This hub carries a rubber tyre and drives it from a 15 mm axle, on a machine that must step along a wall in equal steps. Run-out therefore matters.

Datum is the axle's end. A 30 mm cap bears on the hub 1 mm outside it, and a 19 mm spacer bears on the hub 13 mm inside it. The key is 5 × 5 × 10, centred 7.5 mm inside, and stands 2 mm above the shaft. The bonded tyre has a 98 mm bore and reaches from 2 mm outside to 36 mm inside; it must not creep outward. A fixed plate stands 40 mm inside.

The wheel carries up to 350 N at the tyre's middle and 4 N m of torque. It works indoors on dusty floors. We need 400 a year.

Run-out decides the process. The hub is turned from a 6061-T6 slug, with rim and bore cut in one chucking so that they share an axis.

The centre is 14 mm thick, exactly the distance between cap and spacer, so the end screw clamps it solid. The rim is 98 mm outside and 3 mm thick, and runs inward under the whole tyre. It ends 36 mm inside, 4 mm short of the fixed plate. A lip 1.5 mm high at the outer edge stops the tyre from creeping outward.

Five windows with 8 mm corners are milled through the centre, which takes out weight and leaves five broad spokes.

The keyway is broached 5 mm wide and 2.3 mm deep. At 4 N m the key pushes with 4 / 0.0075 = 533 N. On its 5 mm of straight flank, 2 mm high, that is 53 MPa, well below the alloy's yield.

The model, in CadQuery:

```python
"""Wheel hub."""

import cadquery as cq

KEY_W = 5
KEY_ROOM = 2.3
LEAD_IN = 0.4
AXLE_D = 15
HUB_D = 98
HUB_LIP_D = 101
HUB_ROOM_D = 92
HUB_OUT, HUB_LIP, HUB_FACE, HUB_WEB, HUB_IN = 4, 2, 1, -13, -36  # along the axle, from its end
SPOKES, SPOKE_GAP_R, SPOKE_GAP_W, SPOKE_GAP_CORNER = 5, (22, 44), (15, 33), 8


def spin(points):
    """A turned body about z, from (radius, z) points."""
    return cq.Workplane("XZ").polyline(points).close().revolve(360, (0, 0, 0), (0, 1, 0))


def spoked_hub(web):
    """The rim with its lip, and five spokes that reach back to web."""
    (r0, r1), (w0, w1) = SPOKE_GAP_R, SPOKE_GAP_W
    hub = spin([
        (AXLE_D / 2, HUB_FACE),
        (HUB_ROOM_D / 2, HUB_FACE),
        (HUB_ROOM_D / 2, HUB_OUT),
        (HUB_LIP_D / 2 - LEAD_IN, HUB_OUT),
        (HUB_LIP_D / 2, HUB_OUT - LEAD_IN),
        (HUB_LIP_D / 2, HUB_LIP),
        (HUB_D / 2, HUB_LIP),
        (HUB_D / 2, HUB_IN + 1),
        (HUB_D / 2 - 1, HUB_IN),
        (HUB_ROOM_D / 2, HUB_IN),
        (HUB_ROOM_D / 2, web),
        (AXLE_D / 2 + LEAD_IN, web),
        (AXLE_D / 2, web + LEAD_IN),
    ])
    gap = (
        cq.Workplane("XY", origin=(0, 0, web))
        .polyline([(r0, -w0 / 2), (r1, -w1 / 2), (r1, w1 / 2), (r0, w0 / 2)])
        .close()
        .extrude(HUB_FACE - web)
        .edges("|Z")
        .fillet(SPOKE_GAP_CORNER)
    )
    for i in range(SPOKES):
        hub = hub.cut(gap.rotate((0, 0, 0), (0, 0, 1), i * 360 / SPOKES))
    return hub


def make_wheel_hub():
    keyway = cq.Workplane("XY", origin=(0, 0, HUB_WEB)).box(
        AXLE_D / 2 + KEY_ROOM, KEY_W, HUB_FACE - HUB_WEB, centered=(False, True, False)
    )
    return spoked_hub(HUB_WEB).cut(keyway)


result = make_wheel_hub()
```
